Four places on a power board each shed up to about 1 W through the bare underside, from hot copper of at least 10 x 16 mm. Below each is a flat aluminium surface, held 1.2 mm away by hard stops. Fill that gap with a piece that conducts heat, insulates electrically and follows small unevenness.

The temperature drop across it should stay under 5 K. It must not push on the board with more than about 30 N, because the board is held only at four points and would bow. It is put on the board by hand and has to stay there, upside down, until the board is clamped. Surfaces run at 50 °C and above. We need 8,000 a year.

Heat wants a large pad and the board wants a small one. A rectangle of 10 x 16 mm has 159 mm² after its corners are rounded.

With a ceramic-filled silicone of 3 W/m·K, the drop is 0.0012 / (3 x 159e-6) = 2.5 K at 1 W, half of what is allowed. At an estimated 140 kPa when squeezed, it pushes with 0.14 x 159 = 22 N. Both figures need a test with the grade we buy.

The free thickness is 1.5 mm, so the 1.2 mm gap squeezes it by 20%. That keeps it in contact when the gap varies by a tenth of a millimetre.

The soft sheet is tacky enough to hold itself to the board until clamping. It is die cut, and the 1 mm corner radii suit a bent steel rule.

The part in build123d (millimetres):

```python
"""Thermal pad. At its free thickness; the 1.2 mm gap squeezes it by a fifth. It is no larger than the hot copper, so that it hardly bends the board."""

from build123d import *

PAD_W, PAD_L, PAD_T = 10, 16, 1.5

with BuildPart() as pad:
    with BuildSketch():
        RectangleRounded(PAD_W, PAD_L, 1)
    extrude(amount=PAD_T)

result = pad.part
```
